Where a turbomolecular pump meets its chamber, two ISO-K 100 flanges face each other, each with a recess 102 mm across, 4.5 mm deep on the pump's side, and a ring must line them up and carry the seal between them. The seal is an O-ring of 110.5 mm inside diameter and 5.3 mm cord, held from outside by a second ring of 124.5 mm bore that is 3.9 mm thick between the flanges. In the pump's recess, a debris screen's rim comes up to 2.75 mm below the flange face, and the opening under it is 99 mm; the joint is baked at up to 100 °C with high vacuum inside and 1 bar outside, the user renews the O-ring, and 400 sets are needed a year.

Both flanges close onto this ring's web, so its thickness sets the squeeze: 3.9 mm takes the 5.3 mm cord down by 26%, however hard the clamps are tightened. It equals the outer ring's thickness, so the flanges sit level.

Outside air presses the flanges together with about 0.1 x π/4 x 115.8² = 1,050 N. On the web's 1,590 mm² that is 0.7 MPa, which 6061-T6 carries easily. The ring is turned from tube.

A lip on each side, 101.7 mm across, centres in the flange's recess with 0.3 mm of play. It is 2 mm high, and so stays 0.75 mm above the screen's rim. The 99 mm bore matches the opening under the screen and doesn't narrow the port.

The web is 111.5 mm across, with a cove of 3 mm radius cut 0.5 mm into its edge. The O-ring snaps into it, stays on while the ring is handled, and is backed there against the outside air.

The model, in OpenSCAD:

```openscad
// Centring ring.

$fn = 256;

INLET_BORE = 99;
LIP_D = 101.7;
LIP_H = 2;
WEB_T = 3.9;
SEAL_D = 110.5;
COVE_R = 3;
WEB_D = 111.5;

web = WEB_T / 2;
lip = WEB_T / 2 + LIP_H;

// Half section of the ring: x is the radius, y the height.
module section() {
    difference() {
        union() {
            translate([INLET_BORE / 2, -lip])
                square([(LIP_D - INLET_BORE) / 2, 2 * lip]);
            translate([INLET_BORE / 2, -web])
                square([(WEB_D - INLET_BORE) / 2, 2 * web]);
        }
        translate([SEAL_D / 2 + COVE_R, 0])
            circle(r = COVE_R, $fn = 96);
    }
}

rotate_extrude()
    section();
```
